We need 200,000 a year of the driven half of an unhoused centrifugal fan wheel: back plate and blades. Heights run from the bracket face.
- Air: 500 m³/h free, 250 Pa blocked, at 2,500 rpm, clockwise seen from the inlet. Torque up to 0.117 N m.
- Hub: a 0.8 mm steel collar, 91.9 mm inside, up to 32 mm. Its flange, 104 mm across at 22.5 mm, has 14 round notches of 5 mm. It presses onto a 92 mm rotor, whose 96 mm shoulder at 21.5 mm stops the wheel.
- Motor base behind: 96 mm across, up to 17 mm.
- Shroud, joined to the blades: 190 mm across, flat underside at 55.5 mm, curving at 10 mm radius into a 129 mm mouth. It can have grooves 1.1 mm deep.
- Fixed inlet ring: 125 mm outside, ending at 65 mm.
- Damp air, −25 to +50 °C, 30,000 hours.

Pressure comes from tip speed: π × 0.19 × 2,500/60 = 24.9 m/s, and ½ρu² is then about 370 Pa, against the 250 Pa asked. Seven blades lean back to 30 degrees at the outlet, so pressure builds inside the wheel.

I injection-mould plate and blades in one piece of PA6-GF30. Each blade is a single arc, straight along the mould's pull, with half a degree of draft: 2.4 mm thick at the root and 1.6 mm under the shroud. The leading edge ends at 61 mm, 4 mm short of the inlet ring.

The plate is about 2 mm thick and steps inward round the motor. Its floor encloses the steel flange, and nylon fills the notches, which drive and centre the wheel. The nylon stays 0.35 mm off the rotor's seat, so swelling in damp cannot loosen the press fit.

Tongues 1 mm high on the blades locate the shroud. Their 0.4 mm beads melt in ultrasonic welding.

The part in CadQuery (millimetres):

```python
"""Bladed plate."""

import math
import cadquery as cq

WHEEL_R, WALL, RIM_W, RIM_H = 95, 2, 1.5, 3
PLATE_Z, SHROUD_Z, MOUTH_Z = 9, 55.5, 68.5  # the two sides of the outlet, and the inlet's lip
MOUTH_R, MOUTH_BEND = 64.5, 10
RECESS_R, FLOOR_R, FLOOR_Z, HUB_Z = 57, 53, 21.5, 32
SEAT_R = 46
SEAT_TIGHT = 0.1
HUB_T, HUB_BEND, HUB_FLANGE_R, HUB_SKIN, FLOOR_T = 0.8, 1.5, 52, 1, 3.4  # the steel ring and the plastic round it
NOTCHES, NOTCH_D, HUB_TRIM = 14, 5, 0.1  # the trimming die leaves a tenth on the flange's edge
BLADES, BLADE_ROOT, BLADE_DRAFT, BLADE_BLEND = 7, 2.4, 0.5, 0.6
INLET_R, INLET_ANGLE, OUTLET_ANGLE = 54, 28, 30
NOSE_R, NOSE_Z = 63, 61  # top of the blade's raked leading edge
TONGUE_R = (72, 93)
TONGUE_H = 1
BEAD_W, BEAD_H = 0.7, 0.4  # on each tongue; drawn as moulded, into the shroud, though it melts flat in the weld
PAD_AT, PAD_D, PAD_DEEP = 70, 10, 0.2
PIP_AT, PIP_D, PIP_H = 51.5, 1.6, 1
STAMP_AT, STAMPS, STAMP_FIELD = 83, [(3, 11), (23, 9), (182, 9), (193, 9)], (80.5, 85.5, 6, 15)  # the mould's date inserts: angle, diameter
LEAD = 0.4
HUB_R = SEAT_R - SEAT_TIGHT / 2
COS_IN, COS_OUT = math.cos(math.radians(INLET_ANGLE)), math.cos(math.radians(OUTLET_ANGLE))
CAMBER_R = (WHEEL_R**2 - INLET_R**2) / (2 * (WHEEL_R * COS_OUT - INLET_R * COS_IN))
CAMBER_CENTRE = cq.Vector(WHEEL_R - CAMBER_R * COS_OUT, CAMBER_R * math.sin(math.radians(OUTLET_ANGLE)), 0)


def slope(height, angle):
    return height * math.tan(math.radians(angle))


def section(*corners):
    """A half section through the axis, from corners (r, z) or (r, z, blend radius)."""
    points = [c[:2] for c in corners]
    sketch = cq.Sketch().polygon(points + points[:1])
    for r, z, blend in (c for c in corners if len(c) == 3):
        sketch = sketch.reset().vertices(cq.selectors.NearestToPointSelector((r, z, 0))).fillet(blend)
    return sketch.reset()


def band(r0, r1, z0, z1):
    """The half section of a plain ring."""
    return section((r0, z0), (r1, z0), (r1, z1), (r0, z1))


def revolved(profile, arc=360, start=0):
    """A half section turned about the wheel's axis, from a starting angle."""
    return cq.Workplane("XZ").placeSketch(profile).revolve(arc, (0, 0), (0, 1)).rotate((0, 0, 0), (0, 0, 1), start)


def camber_sweep(profile):
    """A half section turned along the first blade's middle line."""
    return cq.Workplane("XZ", origin=CAMBER_CENTRE).placeSketch(profile).revolve(90, (0, 0), (0, -1))


def sector(r0, r1, start, end, z0, z1):
    return revolved(band(r0, r1, z0, z1), end - start, start)


def camber_point(radius, z):
    """Where the first blade's middle line crosses that radius."""
    reach = CAMBER_CENTRE.Length
    turn = math.acos((radius**2 + reach**2 - CAMBER_R**2) / (2 * radius * reach))
    angle = math.atan2(CAMBER_CENTRE.y, CAMBER_CENTRE.x) - turn
    return cq.Vector(radius * math.cos(angle), radius * math.sin(angle), z)


def blade(outline):
    """The first blade: a drafted arc wall, trimmed to an outline about the axis and raked at its leading edge."""
    root = BLADE_ROOT / 2
    top = root - slope(NOSE_Z - PLATE_Z, BLADE_DRAFT)
    foot, nose = camber_point(INLET_R, FLOOR_Z + WALL), camber_point(NOSE_R, NOSE_Z)
    across = camber_point((INLET_R + NOSE_R) / 2, 0) - CAMBER_CENTRE
    flank = [(root + 1, PLATE_Z - 0.2), (root, PLATE_Z + 0.1, BLADE_BLEND), (top, NOSE_Z)]
    wall = section(*[(CAMBER_R + half, *rest) for half, *rest in flank], *[(CAMBER_R - half, *rest) for half, *rest in flank[::-1]])
    behind_rake = (
        cq.Workplane(cq.Plane(origin=foot, normal=(nose - foot).cross(across)))
        .rect(4 * WHEEL_R, 4 * WHEEL_R)
        .extrude(2 * WHEEL_R)
    )
    return camber_sweep(wall).intersect(behind_rake).intersect(revolved(outline, start=90))


def tongue_section(height):
    """A blade's top, where it stands that high in the flat of the shroud."""
    (inner, outer), foot, top = TONGUE_R, SHROUD_Z - 1, SHROUD_Z + height
    return section((inner - LEAD / 2, foot), (outer + LEAD / 2, foot), (outer, top), (inner, top))


def weld_bead():
    """A ridge along the whole of the first tongue."""
    foot = SHROUD_Z + TONGUE_H
    ridge = section((CAMBER_R - BEAD_W / 2, foot), (CAMBER_R + BEAD_W / 2, foot), (CAMBER_R, foot + BEAD_H))
    return camber_sweep(ridge).intersect(
        revolved(band(TONGUE_R[0] + BEAD_W, TONGUE_R[1] - BEAD_W, SHROUD_Z, MOUTH_Z), start=90)
    )


def make_hub_ring(trim=0):
    """Moulded into the wheel, it keeps the press fit that warm, damp nylon would lose; its notches drive and centre the wheel"""
    back, rim = FLOOR_Z + HUB_SKIN, HUB_FLANGE_R + trim
    ring = revolved(section((HUB_R, HUB_Z), (HUB_R, back, HUB_BEND + HUB_T), (rim, back), (rim, back + HUB_T),
                            (HUB_R + HUB_T, back + HUB_T, HUB_BEND), (HUB_R + HUB_T, HUB_Z)))
    notches = (
        cq.Workplane("XY", origin=(0, 0, back))
        .polarArray(HUB_FLANGE_R, 0, 360, NOTCHES)
        .circle(NOTCH_D / 2 - trim)
        .extrude(HUB_T)
    )
    return ring.cut(notches)


back, step, bore = PLATE_Z - WALL, FLOOR_Z + FLOOR_T, HUB_R + HUB_T / 2
passage = section((WHEEL_R, PLATE_Z), (WHEEL_R - slope(SHROUD_Z - PLATE_Z, BLADE_DRAFT), SHROUD_Z),
                  (MOUTH_R + slope(MOUTH_Z - SHROUD_Z, 1.5), SHROUD_Z, MOUTH_BEND), (MOUTH_R, MOUTH_Z),
                  (FLOOR_R - 1, MOUTH_Z), (FLOOR_R - 1, step - 1), (FLOOR_R + 1, FLOOR_Z), (RECESS_R + 1, PLATE_Z))
vane = blade(passage).union(blade(tongue_section(TONGUE_H))).union(weld_bead())

# the seam of the revolved faces meets the rim midway between two blade tips
plate = revolved(section((WHEEL_R, PLATE_Z), (RECESS_R + WALL - 0.4, PLATE_Z, 1), (FLOOR_R + WALL - 0.7, step, 2.5),
                         (SEAT_R + WALL + 0.7, step, 1), (SEAT_R + WALL + 0.5, HUB_Z, 0.8), (bore, HUB_Z),
                         (bore, FLOOR_Z, 0.4), (FLOOR_R, FLOOR_Z, 0.6), (RECESS_R, back, 3),
                         (WHEEL_R - RIM_W - 0.5, back), (WHEEL_R - RIM_W, PLATE_Z - RIM_H, 0.5), (WHEEL_R, PLATE_Z - RIM_H, 0.5)),
                 start=180 / BLADES)
plate = plate.cut(make_hub_ring(HUB_TRIM))

# an ejector pad under each blade, and the date inserts
pad = camber_point(PAD_AT, 0)
pad_angle = math.degrees(math.atan2(pad.y, pad.x))
pockets = (
    cq.Workplane("XY", origin=(0, 0, back))
    .polarArray(PAD_AT, pad_angle, 360, BLADES)
    .circle(PAD_D / 2)
    .extrude(PAD_DEEP)
)
for angle, d in STAMPS:
    x, y = STAMP_AT * math.cos(math.radians(angle)), STAMP_AT * math.sin(math.radians(angle))
    pockets = pockets.union(cq.Workplane("XY", origin=(x, y, back)).circle(d / 2).extrude(PAD_DEEP))
plate = plate.cut(pockets)
plate = plate.cut(sector(*STAMP_FIELD, back, back + PAD_DEEP))

pips = (
    cq.Workplane("XY", origin=(0, 0, FLOOR_Z))
    .polarArray(PIP_AT, 0, 360, BLADES)
    .circle(PIP_D / 2)
    .extrude(-PIP_H)
)
plate = plate.union(pips)

vanes = cq.Workplane("XY").newObject(
    [vane.rotate((0, 0, 0), (0, 0, 1), k * 360 / BLADES).val() for k in range(BLADES)]
)
plate = plate.union(vanes)

result = plate
```
